- The bottom plate of an engraver's vertical slide. It ties the lower ends of two guide rods together and steadies the lead screw.
- Datum: lead screw axis.
- Rods: 8 mm, at 16.5 mm to either side, each with a spigot 5.98 mm in diameter and 1.8 mm long, and an M4 thread in its end for a button screw with a 7.6 mm head.
- Lead screw: 8 mm outside; its end turns freely in the plate at up to 2.5 turns a second. The motor above takes the thrust.
- The rods must be parallel within the play of their bushes, 0.04 mm.
- The unit stands on this end when it is off the machine.
- Wood dust. 2,000 a year.

No thrust reaches this plate; its work is to hold three centres in line. A flat piece of 2 mm stainless 304, cut by laser, is enough and doesn't rust where hands touch it.

2 mm is also just more than the 1.8 mm spigots, so the M4 screws pull the plate against the rods' shoulders. The rod holes are reamed to 6 mm at ±16.5 mm, which leaves the spigots 0.02 mm of play.

The screw's hole is 8.2 mm: 0.1 mm all round stops the end from whipping but doesn't force it where rods and motor disagree.

The outline is 46 x 28 mm with 1 mm corners. That leaves 3.5 mm of steel outside each rod hole and keeps the screw heads fully on the plate.

The model, in OpenSCAD:

```openscad
// End plate.

$fn = 96;

SHEET_T = 2;
ROD_X = 16.5;
SPIGOT_D = 6;
END_PLATE_W = 46;
END_PLATE_Y = [-10, 18];
SCREW_GUIDE = 8.2;
CORNER_R = 1;

module end_plate() {
    linear_extrude(SHEET_T)
        difference() {
            translate([0, (END_PLATE_Y[0] + END_PLATE_Y[1]) / 2])
                offset(r = CORNER_R)
                    offset(delta = -CORNER_R)
                        square([END_PLATE_W, END_PLATE_Y[1] - END_PLATE_Y[0]], center = true);
            circle(d = SCREW_GUIDE);
            for (x = [-ROD_X, ROD_X])
                translate([x, 0])
                    circle(d = SPIGOT_D);
        }
}

end_plate();
```
